Design the arm that passes a steering servo's torque to a drag link under a small outdoor vehicle. The servo's output ends in a flat face 30 mm across that looks down, with an 8 mm pilot 3 mm long and four M4 threads on a 22 mm circle, at 45 degrees to the arm. The link's M8 bolt stands 59 mm from the servo's axis. The link's ball is 12 mm wide and lies on the servo's side of the arm, with its centre 6 mm above the level of the servo's output face. The arm swings 25 degrees each way, and a clutch limits the torque to 20 N m. Spray reaches it. 120 are needed each year.

At 59 mm, 20 N m becomes a force of 339 N square to the arm. A flat arm does the job, so I cut it by laser from 5 mm S355 and zinc it against spray.

The hub is a 36 mm disc, which leaves 4.7 mm of metal outside the screw holes. The arm is 22 mm wide with a round end. It is weakest where it leaves the disc, 14 mm from the axis: 339 × 45 = 15.2 N m on 5 × 22² / 6 = 403 mm³, or 38 MPa. The ball's centre stands 8.5 mm off the plate's middle, so the link also twists the arm with 2.9 N m, which adds about 18 MPa of shear.

The centre hole is 8.2 mm for the servo's pilot. The four 4.5 mm holes take M4 screws, each of which must hold up to about 550 N by friction, from the torque and the link's slanting pull at full swing together. All six holes are drilled.

CAD program (build123d, mm):

```python
"""Steering crank. The servo's axis is x = y = 0; z = 0 is the arm's underside, and the servo's output face lies on z = 5."""

import math
from build123d import *

CLEAR = {3: 3.4, 4: 4.5, 5: 5.5, 6: 6.6, 8: 9, 10: 11}
LEVER_T = 5
CRANK_R = 59
HORN_PCD = 22


def polar(r, angle):
    return r * math.cos(math.radians(angle)), r * math.sin(math.radians(angle))


def circle_of(d, count, start=0):
    return [polar(d / 2, start + 360 * k / count) for k in range(count)]


def holes(spots, d):
    """Round holes in the sketch at hand."""
    with Locations(*spots):
        Circle(d / 2, mode=Mode.SUBTRACT)


with BuildPart() as p:
    with BuildSketch():
        Circle(18)
        SlotCenterPoint((CRANK_R / 2, 0), (CRANK_R, 0), 22)
        holes(circle_of(HORN_PCD, 4, 45), CLEAR[4])
        holes([(CRANK_R, 0)], 8.2)
        holes([(0, 0)], 8.2)
    extrude(amount=LEVER_T)

result = p.part
```
